This is the housing of a hinged robot joint, closed below by a separate foot. Heights are from the module's lower mating plane; x is the hinge axis, at 42 mm height.

- Servo, 32 x 20 x 27 mm: its output points to +x and its face is at x = 14.6. The output is 9.5 mm from its upper end. Two 2 mm screws enter from outside at y = ±5.5, height 33.5. Torque up to 2.2 N m.
- A 9.4 mm horn passes the right wall. An 11 mm hollow hub turns in the left one.
- A fork swings ±90° round you: cheeks at x = ±20 with 14.5 mm radius, bridge 20 mm from the axis.
- A foot, 47 x 33.6 mm with 10 mm corners, meets you at height 10. Its skirt, 42.8 x 29.4 mm, rises to 17.5; round the left screw, beyond y = -7.1, it is cut back to x = -19.15. Screws of 1.7 mm at height 14: right at y = ±5, left at y = -10.3. A 4 mm lens sits at y = -10.3 on both sides.

15,000 a year.

The fork decides the outline. Below its cheeks the cup keeps the foot's full section; between heights 20.5 and 27.5 it narrows to 39 mm, which clears the cheeks by 0.5 mm. The top is at 54.5 mm with edges rounded by 5 mm, so its corners sweep a radius of 17 mm, 3 mm inside the bridge.

It is moulded in ABS with walls of about 2 mm. The servo slides in from below between ribs, 2.7 mm left of its place so that its output clears the right wall, and then moves right into the bore. The ribs' draft opens the play from 0.1 mm a side at the top to 0.4 mm at their lower ends. So their upper ends and the two screws, 18 mm lower, take its torque: 2.2 / 0.018 = 122 N, or 61 N a screw. Each head bears on 0.8 mm of countersink, 3 mm wide on average: 61 / (0.8 x 3) = 25 MPa, which ABS bears. Until the ribs touch, the screws hold the servo alone; their heads can press 0.04 mm into the wall, which lets it turn by 0.4°. Ribs on both sides of each screw seat its face, so the screws don't bend the wall.

The bores are 9.7 and 11.3 mm, 0.15 mm of play all round. Two slides form them, with the countersinks and lens seats. The left wall is thicker inside at the single screw, whose head lies sunk under the lens.

CAD program (CadQuery, mm):

```python
"""Swing shell."""

import math
import cadquery as cq

PIVOT = 42
WALL = 2
DRAFT = 0.6
PLAY = 0.1
SIDE, CORNER = 47, 10  # the foot's width and corner radius
CLEAR = 2.2
HEAD = 3.8
SMALL_CLEAR = 1.9
SMALL_HEAD = 3.2
SERVO = dict(long=32, wide=20, high=27, axis=9.5, collar=1.6, spline=5.9, teeth=25, reach=3.5, screw=2.5)
SERVO_SCREWS = ((8.5, 5.5), (8.5, -5.5))
SWING_DEEP, SWING_SEAM, SWING_TOP, SWING_EDGE = 33.6, 10, 54.5, 5
SWING_STEP = ((46.7, 33.1, 9.8, 20.5), (45.6, 32.9, 9.2, 22.2), (42.6, 32.7, 7.2, 23.8), (39.9, 32.4, 5.6, 25.4), (39, 32, 5.2, 27.5))
SWING_NOSE = (38.5, 28.8, 5.2)
SWING_ROOM = ((43, 29.6, 8, 9.9), (42.7, 29.1, 7.8, 19.5), (35, 28.1, 3.3, 26.5), (34.5, 25, 3.2, 52.5))
SERVO_FACE = 14.6
LAMP_SEAT = 21.1
LEFT_PAD, LEFT_PAD_Y = 19.3, -7.4  # the shell is thicker where a third screw lies under the left lens
SEAT_RIBS = ((3.1, 4.5), (6.7, 8.3))  # under the servo, on both sides of each of its screws
SIDE_Z = 14
SIDE_SCREW_Y = 5
LAMP_Y = -10.3
LAMP_D = 4
VENT = (-9.5, -2.5)
VENT_SIDE = 3
HORN_D = 9.4
IDLER_D = 11


def section(wide, deep, radius, z=0):
    return cq.Sketch().rect(wide, deep).vertices().fillet(radius).moved(cq.Location(cq.Vector(0, 0, z)))


def stack(rows, smooth=False):
    """A loft through rounded rectangles: width, depth, corner radius, height."""
    wires = [section(*row).faces().val().outerWire() for row in rows]
    return cq.Workplane(obj=cq.Solid.makeLoft(wires, not smooth))


def rib(x0, x1, y0, y1, z0, z1):
    """A block, full size at z0 and narrower toward z1."""
    return (
        cq.Workplane("XY", origin=((x0 + x1) / 2, (y0 + y1) / 2, z0))
        .rect(abs(x1 - x0), abs(y1 - y0))
        .extrude(z1 - z0, taper=DRAFT)
    )


def bore(d, x0, x1, y, z):
    """A round cutter along x."""
    return cq.Workplane("YZ", origin=(x0, y, z)).circle(d / 2).extrude(x1 - x0)


def countersink(body, head, clear, x, deep, spots, plane="YZ"):
    """Holes for 90 degree heads that lie flush at x."""
    start = x + math.copysign(0.3, x)
    return (
        body.copyWorkplane(cq.Workplane(plane, origin=(start, 0, 0)))
        .pushPoints(spots)
        .cskHole(clear, head + 0.6, 90, depth=deep + 0.3)
    )


SWING_SERVO_SCREWS = [(y, PIVOT - x) for x, y in SERVO_SCREWS]
SWING_SIDE_SCREWS = [(y, SIDE_Z) for y in (SIDE_SCREW_Y, -SIDE_SCREW_Y)]
SWING_SERVO_HEAD, SWING_SIDE_HEAD, SWING_LEFT_SCREW = 19.2, 23.3, [(SIDE_Z, LAMP_Y)]


def make_swing_shell():
    ceiling = SWING_TOP - WALL

    room = stack(SWING_ROOM).edges(">Z").fillet(SWING_EDGE - WALL)
    half = SERVO["wide"] / 2
    for s in (1, -1):  # the servo's seat and side guides
        for y0, y1 in SEAT_RIBS:
            room = room.cut(rib(SERVO_FACE - 0.08, SIDE / 2, s * y0, s * y1, ceiling + 1, 29))
        for x in (-6, 6):
            room = room.cut(rib(x - 0.8, x + 0.8, s * (half + PLAY), s * SWING_DEEP / 2, ceiling + 1, 24))
    room = room.cut(rib(-SIDE / 2, 0.1 - LEFT_PAD, -SWING_DEEP / 2, LEFT_PAD_Y, 24, SWING_SEAM - 0.2))

    shell = (
        stack([SWING_STEP[-1], (*SWING_NOSE, SWING_TOP)])
        .edges(">Z")
        .fillet(SWING_EDGE)
        .union(stack(SWING_STEP, smooth=True))
        .union(stack([(SIDE, SWING_DEEP, CORNER, SWING_SEAM), SWING_STEP[0]]))
        .cut(room)
        .cut(bore(HORN_D + 0.3, SERVO_FACE - 0.2, SIDE, 0, PIVOT))
        .cut(bore(IDLER_D + 0.3, -16, -SIDE, 0, PIVOT))
    )
    shell = countersink(shell, HEAD, CLEAR, SWING_SERVO_HEAD, 3, SWING_SERVO_SCREWS)
    shell = countersink(shell, SMALL_HEAD, SMALL_CLEAR, SWING_SIDE_HEAD, 3, SWING_SIDE_SCREWS)
    shell = shell.cut(bore(LAMP_D, 16, SIDE, LAMP_Y, SIDE_Z))
    shell = shell.cut(bore(LAMP_D, -LAMP_SEAT, -SIDE, LAMP_Y, SIDE_Z))
    shell = countersink(shell, SMALL_HEAD, SMALL_CLEAR, -LAMP_SEAT, 3, SWING_LEFT_SCREW, "ZY")

    vent = (
        cq.Workplane("XY", origin=(*VENT, ceiling))
        .placeSketch(section(VENT_SIDE, VENT_SIDE, 0.5))
        .extrude(WALL)
    )
    return shell.cut(vent)


result = make_swing_shell()
```
